We need the rear upper cross-member of a small tracked robot. It ties the two side plates together and stops a worm gearbox from turning on its shaft. Five a year.

Datum: the member's centre. X is across, and the side plates' inner faces are at X ±192. Each plate has an M6 clearance hole on the axis and two 4 mm dowel holes, 6 mm up and back and 6 mm down and forward.

The gearbox hangs on two fore-and-aft M6 screws at X ±22. They pass through rubber-metal bushes, 12 mm outside and 20 long, which this part holds. The gearbox shaft is 81 mm ahead and 35 below. Its clutch slips at 55 N m.

A rear cover lies against a plane 10 mm behind the datum, with M5 screws at X ±68 and ±140. Battery trays rest 10 mm above the datum, with M5 screws at X ±50 and ±166.

The two mounting planes and the 20 mm bushes all suit a 20 mm square section, so I take 6061-T6 bar, saw it, and finish it to 384 mm. Everything else is drilled, reamed or tapped.

At clutch slip the bushes take 55 / 0.081 = 680 N together, 340 N each. With the ends taken as free to tilt, the bending moment at the bushes is 340 x 170 mm = 58 N m. Through a 12 mm bore the section keeps I = 20 x (20³ - 12³) / 12 = 10,450 mm⁴, so the stress is about 55 MPa. The alloy yields at about 275 MPa.

Each end has an M6 thread on the axis and two dowel holes of 3.98 mm, so the dowels stay tight in the bar. The M5 holes for the trays and the cover go right through, which makes them easy to tap and to clean. The tray holes and the cover holes are at different X, so they never cross.

The part in CadQuery (millimetres):

```python
"""Gearbox bar."""

import cadquery as cq

SIDES = (1, -1)  # left, right

INNER_X = 192
BAR = 20
BAR_UPRIGHT_X, BAR_LEVEL_X, BAR_END_DEPTH = (50, 166), (68, 140), 15
DOWEL_D = 4
DOWEL_SEAT = 7
DOWEL_FIT = 0.02
DOWELS = [(6, 6), (-6, -6)]
WORM_BOLT_X = 22
TORQUE_BUSH = (12, BAR)


def make_cross_bar():
    bar = (
        cq.Workplane("XY")
        .box(2 * INNER_X, BAR, BAR)
        .faces(">X")
        .workplane(origin=(0, 0, 0))
        .hole(6, BAR_END_DEPTH + 3)
        .faces("<X")
        .workplane(origin=(0, 0, 0))
        .hole(6, BAR_END_DEPTH + 3)
    )

    radius = (DOWEL_D - DOWEL_FIT) / 2
    bottom = INNER_X - DOWEL_SEAT - 1
    drill = (
        cq.Workplane("XY")
        .polyline([
            (INNER_X, 0),
            (INNER_X, radius),
            (bottom, radius),
            (bottom - 0.3 * DOWEL_D, 0),  # the drill's point
        ])
        .close()
        .revolve(360, (0, 0, 0), (1, 0, 0))
    )
    for y, z in DOWELS:
        hole = drill.translate((0, y, z))
        bar = bar.cut(hole).cut(hole.mirror("YZ"))

    return (
        bar.faces(">Z")
        .workplane(origin=(0, 0, 0))
        .pushPoints([(k * x, 0) for k in SIDES for x in BAR_UPRIGHT_X])
        .hole(5)
        .faces(">Y")
        .workplane(origin=(0, 0, 0))
        .pushPoints([(k * x, 0) for k in SIDES for x in BAR_LEVEL_X])
        .hole(5)
    )


result = (
    make_cross_bar()
    .faces(">Y")
    .workplane(origin=(0, 0, 0))
    .pushPoints([(k * WORM_BOLT_X, 0) for k in SIDES])
    .hole(TORQUE_BUSH[0])
)
```
